- Job: the input half of a slip clutch in a micro servo. It must pass 55 N mm, then slip over its mate both ways and engage again.
- Datum: the seat of the clutch's spring, height 0, on the clutch's axis.
- Spring below: conical, 7.1 mm outside at its upper, wide end, which presses this wheel upward at 1.05 mm with 8 N, rising to 9 N in slip.
- Mate above: a flange 7.22 mm across from 2.02 to 2.7 mm. Its face carries 36 downward teeth, between radii 2.9 and 3.55 mm, 0.4 mm high if sharp (from 2.05 down to 1.65 mm), tips rounded to R0.1. Inside them a boss, 5.6 mm across, hangs down to 1.8 mm.
- The mate's shank, 2.6 mm across, runs through the middle.
- Drive: a 9-tooth pinion, module 0.3, pressure angle 22.5°, shift +0.3, 6.0 mm away, from -0.75 to 2.8 mm; ratio 31:9.
- Greased; friction must stay steady at 30 to 70% humidity.
- 500,000 a year.

Steady friction decides the material: acetal takes up little water, so the slip torque moves less with the weather than with nylon. The wheel is moulded, with spur teeth, face teeth and bore in one half of the tool, so they are concentric.

The section is an H. A web between two cups takes the spring from below and carries 36 face teeth on top. With rounded tips on both sides, the wheel has to sink 0.26 mm to slip.

A wheel pushed at its rim with 55 / 4.65 = 12 N tends to tip. It is therefore guided twice: on the shank with 0.03 mm of play, and by its upper cup, 7.3 mm across, round the flange.

The web is 0.63 mm thick, and a cone adds 0.25 mm inside the spring's coils, where there is room. Between the cups and the tooth roots the rim is 0.58 mm. The gates sit on the rim's underside, where nothing runs.

The part in CadQuery (millimetres):

```python
"""Clutch wheel. Face teeth above its web, the spring below. It is guided on the mate's shank and on the mate's flange, so that it can't cock"""

from math import acos, cos, pi, radians, sin, tan
import cadquery as cq

deck_z = 16.4
stage_3 = (0.3, 9, 31, 0.3, 1.18)
pressure_angle, backlash, root_round = 22.5, 0.03, 0.4  # degrees, mm, modules
pinion_addendum, wheel_addendum, wheel_root_gap = 0.9, 1, 0.06  # modules, modules, mm; the round roots clear the corners of the tips
running_play = 0.03
thrust_play = 0.05
pin_chamfer = 0.1
pin_boss_h = 0.2
gear_1_z = deck_z + pin_boss_h + thrust_play
gear_1_l = 2.5
clutch_z = gear_1_z + gear_1_l + thrust_play
clutch_web = 0.6
cup_d = 7.3
waves = 36
wave_h = 0.4
wave_r = 0.1
wave_floor = 0.03
wave_inner_r = 2.9
web_cone_d = 3.3
web_cone_h = 0.25
clutch_flange_t = 0.65
clutch_lift = 0.35
shank_d = 2.6
collar_flange_t = 0.35
spring_fitted = 1.05
spring_z = clutch_z + collar_flange_t
wave_z = spring_z + spring_fitted + clutch_web
clutch_wheel_z, clutch_pinion_z = clutch_z + clutch_lift, wave_z + wave_h + clutch_flange_t


def polar(r, angle):
    return r * cos(angle), r * sin(angle)


def teeth(z, module, count, shift, addendum, dedendum, turn, thinner=0):
    """Involute spur teeth with fully rounded roots, at height z; the first tooth points along turn (radians)."""
    alpha = radians(pressure_angle)
    pitch_r = module * count / 2
    base_r, tip_r, root_r = pitch_r * cos(alpha), pitch_r + module * (shift + addendum), pitch_r + module * (shift - dedendum)
    start_r = max(base_r, root_r + root_round * module)

    def half(r):
        roll = acos(base_r / r)
        return (pi / 2 + 2 * shift * tan(alpha) - (backlash / 2 + thinner) / module) / count + tan(alpha) - alpha - tan(roll) + roll

    flank = [(r, half(r)) for r in (start_r + share * (tip_r - start_r) for share in (0, 0.1, 0.35, 0.65, 1))]
    step = 2 * pi / count
    outline = cq.Workplane("XY").workplane(offset=z).moveTo(*polar(start_r, turn - half(start_r)))
    for k in range(count):
        middle = turn + k * step
        rise, fall = [polar(r, middle - h) for r, h in flank], [polar(r, middle + h) for r, h in flank[::-1]]
        outline = (
            outline.spline(rise[1:], includeCurrent=True)
            .threePointArc(polar(tip_r, middle), fall[0])
            .spline(fall[1:], includeCurrent=True)
            .threePointArc(polar(root_r, middle + step / 2), polar(start_r, middle + step - half(start_r)))
        )
    return outline.close()


def wheel_teeth(z, stage, smaller=0, thinner=0):
    """A stage's wheel, with a gap toward -X; smaller comes off its radius, thinner off each tooth."""
    module, _, count, shift, _ = stage
    return teeth(z, module, count, -shift - smaller / module, wheel_addendum, pinion_addendum + wheel_root_gap / module, pi + pi / count, thinner)


def wave_section(r):
    """A face tooth of the clutch, cut across at radius r. It widens with r, so that its flanks are screw faces."""
    half = r * tan(pi / waves) * (1 - wave_floor / wave_h)
    section = (
        cq.Sketch()
        .polygon([(-half, wave_floor), (half, wave_floor), (0, wave_h), (-half, wave_floor)])
        .vertices(">Y")
        .fillet(wave_r)
        .reset()
    )
    return section.moved(cq.Location((0, 0, r)))


def wave_ring(outer_r):
    """The clutch's face teeth. Sharp, they would reach from z = 0 to wave_h."""
    tooth = cq.Workplane("YZ").placeSketch(wave_section(wave_inner_r), wave_section(outer_r)).loft(ruled=True)
    return cq.Workplane("XY").newObject([tooth.val().rotate((0, 0, 0), (0, 0, 1), k * 360 / waves) for k in range(waves)])


def rim_at(part, z, d):
    """The round edge of that diameter, at that height."""
    return [e for e in part.edges("%CIRCLE").vals() if abs(e.radius() - d / 2) < 0.02 and abs(e.Center().z - z) < 0.01]


web_z, floor_z = spring_z + spring_fitted - clutch_wheel_z, wave_z + wave_floor - clutch_wheel_z
face = clutch_pinion_z - clutch_wheel_z

# the web thickens inside the spring's cone
web_cone = (
    cq.Workplane("XZ")
    .polyline([(0, web_z - web_cone_h), (web_cone_d / 2, web_z - web_cone_h), (wave_inner_r, web_z), (0, web_z)])
    .close()
    .revolve(360, (0, 0, 0), (0, 1, 0))
)

wheel = (
    wheel_teeth(0, stage_3)
    .extrude(face)
    .cut(cq.Workplane("XY").circle(cup_d / 2).extrude(web_z))
    .cut(cq.Workplane("XY").workplane(offset=floor_z).circle(cup_d / 2).extrude(face))
    .union(web_cone)
    .cut(cq.Workplane("XY").circle((shank_d + running_play) / 2).extrude(face))
)
wheel = wheel.newObject(rim_at(wheel, face, cup_d) + rim_at(wheel, floor_z, shank_d + running_play)).chamfer(pin_chamfer)
wheel = wheel.union(wave_ring(cup_d / 2 + wave_r).translate((0, 0, floor_z - wave_floor)))

result = wheel
```
